Left upright of a stacker's moving mast, 400 a year. Datum: the middle of its section, at its foot. "Out" means to the left as seen from in front of the truck's nose, "ahead" toward that nose.

All rollers are 77.5 mm across and 22 mm wide. Two on the carriage run along the rail's inner side. One on the fixed mast runs along its outer side, centred on the datum. With the mast down it sits 1,260 mm up, and its clamp screw must be reachable from the inner side. The rail itself carries a foot roller on its outer side, 40 mm up and 19 mm ahead, on a stub with a 36 mm seat.

Room: 58 mm ahead, 55 mm behind, 30 mm to each side. A flange of the fixed mast lies 20 to 35 mm behind, from 7 mm out. The tie at the top ends 1,340 mm up.

Each roller presses with 13 kN ahead or behind; the rail bends with 4 kNm. Indoors.

Rollers on both sides, pressing ahead and behind, call for an I-section with two flanges and a web. The tracks are 78 mm apart, half a millimetre more than the rollers. With 14 mm flanges the rail is 106 mm deep and 56 mm wide, which stays inside the room. The web is 10 mm thick, so it clears the fixed mast's flange by 2 mm.

The section modulus is 70,500 mm³, so 4 kNm gives 57 MPa. The rollers' contact pressure, about 790 MPa, is the harder test for S355. Track wear has to be proven in an endurance run.

I mill the rail from flat bar, 1,340 mm long, roughing both sides before finishing so that it stays straight.

The foot roller sits 19 mm ahead of the rail's middle and would hit the front flange. The outer half of that flange is therefore cut away over the lowest 95 mm. A 36 mm bore in the web takes the stub, and a 32 mm hole 1,260 mm up gives access to the fixed roller's screw.

The model, in CadQuery:

```python
"""Left inner rail."""

import cadquery as cq

RAIL_BACK = 362
BASE_TOP = 75
RAIL_WALL = 15
TRACK = 78
OUTER_Y, INNER_Y = RAIL_BACK + RAIL_WALL + TRACK / 2, 435
I_W = 56
I_WEB = 10
I_FLANGE = 14
I_ROOT = 1.5
MAST_TOP = 1415
STUB_SEAT = 36
WEB_ACCESS = 32
FOOT_ROLLER_Z = 115
TOP_ROLLER_Z = 1335
ROLLER_NOTCH = 95


def sides(x, y):
    return [(-x, y), (x, y)]


def make_left_inner_rail():
    half = TRACK / 2 + I_FLANGE
    length = MAST_TOP - BASE_TOP
    channels = (
        cq.Workplane("XY")
        .pushPoints(sides(I_W, 0))
        .rect(2 * I_W - I_WEB, TRACK)
        .extrude(length)
        .edges("|Z")
        .fillet(I_ROOT)
    )
    # room for the foot roller
    notch = (
        cq.Workplane("XY")
        .box(I_W - I_WEB / 2, half, ROLLER_NOTCH, centered=False)
        .translate((-I_W, -half, 0))
    )
    return (
        cq.Workplane("XY")
        .rect(I_W, 2 * half)
        .extrude(length)
        .cut(channels)
        .cut(notch)
        .copyWorkplane(cq.Workplane("YZ"))
        .moveTo(OUTER_Y - INNER_Y, FOOT_ROLLER_Z - BASE_TOP)
        .circle(STUB_SEAT / 2)
        .extrude(I_WEB, both=True, combine="cut")
        .copyWorkplane(cq.Workplane("YZ"))
        .moveTo(0, TOP_ROLLER_Z - BASE_TOP)
        .circle(WEB_ACCESS / 2)  # for the top roller's screw
        .extrude(I_WEB, both=True, combine="cut")
    )


result = make_left_inner_rail()
```
